Fourteen knife discs with spacers between them sit on a 50 mm stainless shaft that turns at 350 rpm. They must be squeezed together with 30 kN, so that friction helps to drive them. This piece closes each end of the stack and has to provide the squeeze and hold it. It must not creep along the shaft, which may be drilled. Next to it lies a loose steel ring, 90 mm outside and 12 mm thick, with a 2 mm gap between. From that ring's outer face, about 220 mm of shaft is free before the bearing. Sacks pass 140 mm above the shaft's centre. The piece comes off whenever the discs are changed. Production takes 40 a year.

A nut on the shaft would need a thread cut in a long bar. Instead a plain collar is fixed to the shaft, and four M8 set screws in it push the loose ring against the stack, 7.5 kN each.

A 12 mm pin through collar and shaft takes the reaction. In double shear that is 30000 / (2 x 113) = 133 MPa, which a plain steel dowel bears. The hole in the collar is 12 H7, reamed to between 12.000 and 12.018 mm. A hole of 11.97 mm would be too tight: a 12 m6 dowel measures 12.007 to 12.018 mm, so it would be 0.037 to 0.048 mm too big, a permanent press fit that can't be driven out at each change of discs. In the H7 hole it is at most 0.018 mm too big, so the pin can be driven out once the screws are slack, and their 30 kN keeps it put in service.

The collar is 90 mm across, like the ring, and 30 mm long. The screws stand on a 70 mm circle with about 6 mm of metal inside and outside them. They sit at 45 degrees to the pin, well clear of it.

It is turned from stainless hollow bar: bored to 50.1 mm and faced square, so that the screws push evenly. A jig then guides the tapping and reaming.

The model, in build123d:

```python
"""Shaft collar."""

import math
from build123d import *

RIGHT = (1, 0, 0)
BACK = (0, 1, 0)
UP = (0, 0, 1)


def sin(degrees):
    return math.sin(math.radians(degrees))


def cos(degrees):
    return math.cos(math.radians(degrees))


KNIFE_BORE = 50.1
COLLAR_D = 90
COLLAR = 30
COLLAR_PIN = 12
JACK_SCREWS, COLLAR_PIN_HOLE = [(35 * cos(a), 35 * sin(a)) for a in range(45, 360, 90)], COLLAR_PIN  # reamed to H7, so that the dowel can be driven out
ACROSS = {"X": Plane.YZ, "Y": Plane.ZX, "Z": Plane.XY}
CUT = Mode.SUBTRACT


def at(x, y, z, up=UP, along=None):
    """A place, with the piece's z toward up and its x toward along."""
    return Location(Plane((x, y, z), x_dir=along or (BACK if abs(up[0]) > 0.99 else RIGHT), z_dir=up))


def bar(d):
    return dict(type="round", d=d)


def profile(s, axis="X", start=0):
    """The sketch of a stock section, square to an axis."""
    with BuildSketch(ACROSS[axis].offset(start)) as sketch:
        if s["type"] in ("round", "tube"):
            Circle(s["d"] / 2)
            if "wall" in s:
                Circle(s["d"] / 2 - s["wall"], mode=CUT)
        elif s["type"] == "box":
            RectangleRounded(s["w"], s["h"], s["r"])
            RectangleRounded(s["w"] - 2 * s["wall"], s["h"] - 2 * s["wall"], s["r"] - s["wall"], mode=CUT)
        elif s["type"] == "channel":
            Rectangle(s["w"], s["h"], align=(Align.CENTER, Align.MIN))
            with Locations((0, s["wall"])):
                Rectangle(s["w"] - 2 * s["wall"], s["h"], align=(Align.CENTER, Align.MIN), mode=CUT)
        elif s["type"] == "angle":
            Rectangle(s["w"], s["h"], align=Align.MIN)
            with Locations((s["wall"], s["wall"])):
                Rectangle(s["w"], s["h"], align=Align.MIN, mode=CUT)
        else:
            Rectangle(s["w"], s["h"])
    return sketch.sketch


def boss(d, points, way, length, mode=Mode.ADD):
    with Locations(*[at(*point, way) for point in points]):
        Cylinder(d / 2, length, align=(Align.CENTER, Align.CENTER, Align.MIN), mode=mode)


def drill(d, points, way, depth):
    boss(d, points, way, depth, CUT)


def knife_ring(d, length):
    extrude(profile(bar(d), "Z"), length)
    Hole(KNIFE_BORE / 2)


with BuildPart() as p:
    knife_ring(COLLAR_D, COLLAR)
    drill(8, [(x, y, 0) for x, y in JACK_SCREWS], UP, COLLAR)
    drill(COLLAR_PIN_HOLE, [(0, -COLLAR_D / 2, COLLAR / 2)], BACK, COLLAR_D)

result = p.part
```
